Two lead batteries stand side by side in the back of a mower and must stay put on banks and over bumps. Take the point midway between two M6 threads in the floor as datum; they lie 203 mm to each side. Together the batteries are 362.5 mm wide and 170 mm high, and reach from 16.5 mm behind the datum to 60.5 mm ahead, where a bulkhead stops them. Their 14 mm posts stand on top, 1 mm ahead of the datum. Motor drivers hang on the bulkhead from 193 mm out, reach back to 23 mm ahead of the datum, and stay 70 mm or more above the floor. A foam pad, 24 mm wide and 4.5 mm thick, goes on the batteries and is squeezed to 3 mm. They weigh 12.6 kg; allow 3 g, or 370 N, in any direction. Damp and some acid mist. We need 1,000 a year.

The bulkhead already stops the batteries in front, so one bent strap can hold them down, sideways and from behind. It is laser-cut from 2 mm DC01, bent, stiffened with three welded-on pieces of 30 x 6 mm flat steel bar, and powder-coated.

The band, 30 mm wide, crosses 42 mm ahead of the bolts. That puts it 19 mm clear of the live posts. The feet stay back at the bolts, where a spanner gets past the drivers, so each leg slants forward between the two. The legs pass the batteries with 0.5 mm of play and stay 9 mm short of the drivers.

An ear, 22 mm wide and 86 mm tall, turns in behind each outer corner and keeps the batteries from sliding back. With 185 N at 20 mm it sees 3.7 N m, or 65 MPa. Upward, 370 N spread over the band gives about 17 N m. On the 20 mm³ of bare sheet that is 850 MPa, three times what DC01 bears at best: the middle rises over 10 mm before the legs close on the batteries and it holds as a tie, and it stays bent, which leaves the batteries loose. So 350 mm of the bar is welded on top of the band, at both ends; its 180 mm³ bring the stress down to about 95 MPa, and the middle springs up 2 mm and comes back. Bare feet fail too. The band pulls 42 mm ahead of their bolts, so each foot heels on its rear edge, 15 mm behind the bolt, which must then hold 185 x 57 / 15, or 700 N. At about 11 mm from bolt head to leg that is 7.7 N m on 20 mm³, or 385 MPa. So 28 mm of the bar, with an 8 mm hole for the bolt, is welded on each foot and to its leg, its lower edge chamfered 3 mm to clear the bend. That brings the stress down to about 43 MPa, and takes M6 x 16 bolts. The strap is still to be tested at 370 N, upward and rearward, feet included. Two bolts release everything, but the strap must be drawn back 15 mm before it is lifted over the posts, as the control board hangs 7 mm above the bar.

The part in FreeCAD (millimetres):

```python
"""Battery strap. Origin between its bolts. The band holds both batteries down, and an ear on each leg holds them against the bulkhead."""

import math
import FreeCAD as App
import Part
from FreeCAD import Vector

SIDES = (-1, 1)
X, Y, Z = Vector(1, 0, 0), Vector(0, 1, 0), Vector(0, 0, 1)
M6_HOLE = 7
BOX_T = 2
BATTERY = (77, 181, 170)
BATTERY_PLAY = 0.5
BATTERY_Y = (BATTERY[1] + BATTERY_PLAY) / 2
STRAP_W, STRAP_BOLT_Y, STRAP_OFFSET, STRAP_EAR, PAD = 30, 203, 42, (14, 100, 22), (24, 340, 3)  # the band lies ahead of the posts, the feet behind the drivers
BAR_T, BAND_BAR_L, FOOT_BAR_L, BAR_CHAMFER = 6, 350, 28, 3  # flat steel bar as wide as the strap, welded on the band and on each foot


def outline(origin, x_dir, y_dir, *corners):
    """A face through (x, y) corners; a third number rounds that corner."""
    points, arcs, edges = [origin + x_dir * c[0] + y_dir * c[1] for c in corners], [], []
    for before, here, after, corner in zip(points[-1:] + points, points, points[1:] + points[:1], corners):
        a, b, r = (before - here).normalize(), (after - here).normalize(), corner[2] if len(corner) > 2 else 0
        if r:
            half = a.getAngle(b) / 2
            setback = r / math.tan(half)
            middle = (a + b).normalize() * (r / math.sin(half) - r)
            arcs.append((here + a * setback, here + middle, here + b * setback))
        else:
            arcs.append((here,))
    for arc, following in zip(arcs, arcs[1:] + arcs[:1]):
        if len(arc) == 3:
            edges.append(Part.Arc(*arc).toShape())
        if (following[0] - arc[-1]).Length > 1e-6:
            edges.append(Part.LineSegment(arc[-1], following[0]).toShape())
    return Part.Face(Part.Wire(edges))


def flange(origin, along, down, inward, corners, t, r):
    """A flange bent square off a panel. Corners are (along the bend, depth), from one end of the bend to the other."""
    start, end = corners[0][0], corners[-1][0]
    profile = outline(origin + along * start, down, inward, (0, 0, r + t), (r + t, 0), (r + t, t), (t, t, r), (t, r + t), (0, r + t))
    plate = outline(origin, along, down, (start, r + t), *corners, (end, r + t))
    return profile.extrude(along * (end - start)).fuse(plate.extrude(inward * t))


reach, top, bend, half = BATTERY_Y + BATTERY[1] / 2 + BATTERY_PLAY, BATTERY[2] + PAD[2] + BOX_T, 2 * BOX_T, STRAP_W / 2
foot, (ear_low, ear_high, ear_w) = STRAP_BOLT_Y + 12 - reach, STRAP_EAR
leg = [(STRAP_OFFSET - half, 16, 3), (-half, top - ear_high - 8, 3), (-half, top - bend), (half, top - bend), (half, top - ear_high + 6, 10), (STRAP_OFFSET + half, 28, 10)]

strap = Part.makeBox(STRAP_W, 2 * (reach - BOX_T), BOX_T, Vector(STRAP_OFFSET - half, BOX_T - reach, top - BOX_T))
parts = [Part.makeBox(STRAP_W, BAND_BAR_L, BAR_T, Vector(STRAP_OFFSET - half, -BAND_BAR_L / 2, top))]  # the bare band would stay bent at 3 g
holes = []
for side in SIDES:
    parts.append(flange(Vector(0, side * (reach + BOX_T), top), X, -Z, Y * -side, leg, BOX_T, BOX_T))
    parts.append(flange(Vector(0, side * reach, 0), X, Y * side, Z, [(-half, foot, 3), (half, foot, 3)], BOX_T, BOX_T))
    bar = outline(Vector(-half, side * (reach + BOX_T), BOX_T), Y * side, Z,
                  (BAR_CHAMFER, 0), (FOOT_BAR_L, 0), (FOOT_BAR_L, BAR_T), (0, BAR_T), (0, BAR_CHAMFER))  # the chamfer clears the bend
    parts.append(bar.extrude(X * STRAP_W))
    parts.append(flange(Vector(-half - bend, side * (reach + BOX_T), 0), Z, Y * -side, X, [(ear_low, ear_w, 3), (ear_high, ear_w, 3)], BOX_T, BOX_T))
    holes.append(Part.makeCylinder(M6_HOLE / 2 + 0.5, BOX_T + BAR_T, Vector(0, side * STRAP_BOLT_Y, 0)))
strap = strap.multiFuse(parts).removeSplitter()
for hole in holes:
    strap = strap.cut(hole)

result = strap
Part.show(result)
```
